A robot's shoulder swings through 136° between its stops, and a potentiometer must read that angle. Design the ring on the spindle that drives it. It also fills the 8 mm between a worm wheel's face (the datum) and a ball bearing, and passes end load to the bearing's inner ring, which is 40 to 43.8 mm in diameter. It must not touch the outer ring.

The spindle is 40 mm, with ribs up to 40.3. A 12 mm key stands 6.5 mm out of the wheel's face, its top 23 mm from the axis.

The potentiometer turns 300° and carries a 14-tooth gear of module 2, 2 to 6 mm from the datum. Its axis may lie 38 to 48 mm from the spindle's. A worm 26 mm in diameter crosses 41 mm from the spindle's axis, 6 mm behind the datum. Everything runs in grease. Ten a year.

The teeth carry only a potentiometer's drag, so sintered PA12 is enough, and printing gives gear, spacer and keyway in one piece.

I choose 28 teeth. At 2:1 the potentiometer turns 272° of its 300, with the axes 42 mm apart. Thirty teeth would use 291°, and, with tips 32 mm out, they would have to start clear of the worm, which reaches 3.4 mm past the wheel's face at that radius, and so lose much of their mesh. With 28 the tips are 30 mm out and the worm reaches only 0.9 mm past, so the teeth start at 1.7 mm.

They end 0.6 mm short of the bearing. Only a collar of 43.6 mm goes the full 8 mm, and it bears on the inner ring alone. The bore is 40.6 mm, to slide over the ribs. The keyway is 6.6 mm deep and closed toward the bearing, so the collar's end stays a whole ring. Between its corners and the tooth roots 1.4 mm of nylon remains.

CAD program (CadQuery, mm):

```python
"""Sensor wheel."""

import math
import cadquery as cq


def cos(degrees):
    return math.cos(math.radians(degrees))


def sin(degrees):
    return math.sin(math.radians(degrees))


def polar(r, degrees):
    return (r * cos(degrees), r * sin(degrees))


PLAY = 0.3
RIB_GRIP = 0.3
SENSOR_MODULE = 2
WORM_FACE = 12
CASE_ROOM = 14
SENSOR_WHEEL_TEETH = 28
SPINDLE_D = 40
SPINDLE_COLLAR = 43.6
KEY = (12, 8, 25)
KEYWAY_TOP = 23.3


def gear(module, count, span):
    """An involute gear of 20 degrees with a tooth on +y."""
    pitch = module * count / 2
    base, root, tip = pitch * cos(20), pitch - 1.25 * module, pitch + module

    def involute(r):
        return math.degrees(math.sqrt((r / base) ** 2 - 1) - math.acos(base / r))

    def half(r):
        return 90 / count + involute(pitch) - involute(max(r, base))

    middle_r = (base + tip) / 2
    outline = cq.Workplane("XY", origin=(0, 0, span[0])).moveTo(*polar(root, 90 - half(root)))
    for k in range(count):
        middle = 90 + 360 * k / count
        following = middle + 360 / count
        outline = (
            outline.lineTo(*polar(base, middle - half(base)))
            .threePointArc(polar(middle_r, middle - half(middle_r)), polar(tip, middle - half(tip)))
            .threePointArc(polar(tip, middle), polar(tip, middle + half(tip)))
            .threePointArc(polar(middle_r, middle + half(middle_r)), polar(base, middle + half(base)))
            .lineTo(*polar(root, middle + half(root)))
            .threePointArc(polar(root, (middle + following) / 2), polar(root, following - half(root)))
        )
    return outline.close().extrude(span[1] - span[0])


width = CASE_ROOM - WORM_FACE / 2

ring = (
    cq.Workplane("XY")
    .circle(SPINDLE_COLLAR / 2)
    .extrude(width)
    .union(gear(SENSOR_MODULE, SENSOR_WHEEL_TEETH, (1.7, width - 0.6)))  # clear of the worm
    .faces(">Z")
    .workplane(origin=(0, 0, width))
    .hole(SPINDLE_D + RIB_GRIP + PLAY)
)

# lead-in chamfer of the bore
ring = ring.faces("<Z").edges(cq.selectors.RadiusNthSelector(0)).chamfer(0.3)

keyway = cq.Workplane("XY").box(
    KEY[0] + 0.1, KEYWAY_TOP, (KEY[2] - WORM_FACE) / 2 + 0.1, centered=(True, False, False)
)

result = ring.cut(keyway)
```
